One arm of a yoke carries a drone's tilting camera by its motor; the whole 40 g head hangs here.

Origin is on the tilt axis in the head's middle, x along the axis toward this arm, y rearward, z up. The motor is 20 mm across. Its fixed base faces outward at x = 22.5, is 2.8 mm thick and has three M2 threads on a 12 mm circle, one at the top. Its turning half lies from x = 14.5 to 19.5. A lead leaves the base upward.

Above, a level plate has its underside at z = 37, with 2.4 mm holes at x = 21.5, y = 13 and 27. The head turns within x = 14.5. The floor is at z = −38.

At 3 g the head pulls with 1.2 N, and the motor turns with at most 0.012 N m. It gives off up to 3 W. Sixty a year.

The forces are tiny, so room and heat decide. ASA softens near 95 °C, so it bears the motor's full 3 W only in short bursts. The boss has some 12 cm² of outside, which sheds about 15 W/m²K in still air, and a lasting 3 W would warm it by about 160 K. Before the arm is used, the motor's driver must be set to cut the current to a third after 10 s at full torque. That leaves 0.33 W, which warms the motor's seat by some 30 K, and 0.004 N m, which still holds the head with its weight 10 mm off the axis.

At 60 a year the arm is printed, solid, lying on its outer face with the motor's seat up. The cheek then hangs 1.5 mm above the bed and needs support under it.

A round boss, 25 mm across, reaches from x = 16.5 to 26, which leaves 2 mm to the head. A 20.3 mm pilot, 2 mm deep, centres the motor's base. Further in, the bore widens to 21.2 mm so that the turning half runs 0.6 mm clear. Three screws come from outside, with their heads sunk 1.8 mm. That leaves 1.7 mm of plastic under them, and an M2 × 4 screw then enters the motor by 2.3 of its 2.8 mm.

From the boss a 6 mm cheek sweeps up and back to a foot 24 mm long under the plate, with two 1.8 mm pilots for tapping screws. A 6 mm wide channel on the inside takes the lead up to z = 28.

CAD program (build123d, mm):

```python
"""Motor arm."""

from build123d import *

PLATE_T = 1.5
THIN = 2
SLOT_PLAY = 0.3
M2_HOLE = 2.4
TAPPING_PILOT = 1.8
DECK_Z, FRAME_GAP = 136, 40
CEILING_Z = DECK_Z - PLATE_T
FLOOR_Z = CEILING_Z - FRAME_GAP
BELLY_Z = FLOOR_Z - PLATE_T
ROTORS = [(-1, -1, 10), (1, -1, 38), (1, 1, 0), (-1, 1, 25)]  # side, end, angle of a blade
PITCH_Y = -83
PITCH_Z = 38
DAMPER_H = 14
GIMBAL_Y = -63
GIMBAL_Z = BELLY_Z - THIN - DAMPER_H
YOKE_IN, YOKE_OUT, YOKE_BOSS_D, YOKE_FOOT, YOKE_SCREW_PITCH = 16.5, 26, 25, 24, 14
YOKE_TOP, YOKE_BACK = GIMBAL_Z - THIN - PITCH_Z, GIMBAL_Y - PITCH_Y
YOKE_SCREW_X, YOKE_SINK = 21.5, 1.8
PITCH_MOTOR_D = 20
PITCH_STATOR_X = 22.5
PITCH_BOLTS = 12
PITCH_PILOT = 2
QUARTERS = [(sx, sy) for sx, sy, _ in ROTORS]
HANGING = (Align.CENTER, Align.CENTER, Align.MAX)


def grid(size, centre=(0, 0)):
    return [(centre[0] + sx * size[0] / 2, centre[1] + sy * size[1] / 2) for sx, sy in QUARTERS]


YOKE_SCREWS = grid((2 * YOKE_SCREW_X, YOKE_SCREW_PITCH), (0, GIMBAL_Y))


def rounded(corners):
    """A polygon of (x, y, corner radius)."""
    with BuildSketch() as shape:
        Polygon(*[c[:2] for c in corners], align=None)
        for x, y, r in corners:
            if r:
                fillet(shape.vertices().sort_by_distance((x, y, 0))[0], r)
    face = shape.sketch.face()
    return face if face.normal_at().Z > 0 else -face


def yoke_arm(side):
    """A cheek from the gimbal plate down to a round boss on the pitch axis."""
    r = YOKE_BOSS_D / 2
    cheek = rounded([(-r / 2, r / 4, 0), (r / 4, -r / 2, 0), (YOKE_BACK + YOKE_FOOT / 2, YOKE_TOP - 8, 6), (YOKE_BACK + YOKE_FOOT / 2, YOKE_TOP, 0),
                     (YOKE_BACK - YOKE_FOOT / 2, YOKE_TOP, 0), (YOKE_BACK - YOKE_FOOT / 2, YOKE_TOP - 7, 0), (-r / 2, YOKE_TOP - 16, 6)])
    with BuildPart() as arm:
        with BuildSketch(Plane.YZ.offset(side * YOKE_IN)):
            Circle(r)
        extrude(amount=side * (YOKE_OUT - YOKE_IN))
        fillet(arm.edges().filter_by(GeomType.CIRCLE).sort_by(Axis.X)[-(side > 0)], 2)
        with BuildSketch(Plane.YZ.offset(side * (YOKE_IN + 2))):
            add(cheek)
        extrude(amount=side * (YOKE_OUT - YOKE_IN - 3.5))
        with Locations([(x, y - PITCH_Y, YOKE_TOP) for x, y in YOKE_SCREWS if x * side > 0]):
            Hole(TAPPING_PILOT / 2, 7.5)
    return arm.part


blank = yoke_arm(1)
with BuildPart() as arm:
    add(blank)
    with Locations(Plane.YZ.offset(PITCH_STATOR_X)):  # a pilot for the stator, and beyond it room for the rotor
        Cylinder((PITCH_MOTOR_D + SLOT_PLAY) / 2, PITCH_STATOR_X, align=HANGING, mode=Mode.SUBTRACT)
    with Locations(Plane.YZ.offset(PITCH_STATOR_X - PITCH_PILOT)):
        Cylinder(PITCH_MOTOR_D / 2 + 0.6, PITCH_STATOR_X, align=HANGING, mode=Mode.SUBTRACT)
    with Locations(Plane.YZ.offset(YOKE_OUT)), PolarLocations(PITCH_BOLTS / 2, 3, 90):
        CounterBoreHole(M2_HOLE / 2, 2.2, YOKE_SINK, YOKE_OUT - PITCH_STATOR_X + 1)
    with Locations(Plane.YZ.offset(PITCH_STATOR_X)), Locations((0, PITCH_MOTOR_D / 2)):  # way for the motor's lead
        Box(6, 2 * (YOKE_TOP - 9) - PITCH_MOTOR_D, PITCH_STATOR_X, align=HANGING, mode=Mode.SUBTRACT)

result = arm.part
```
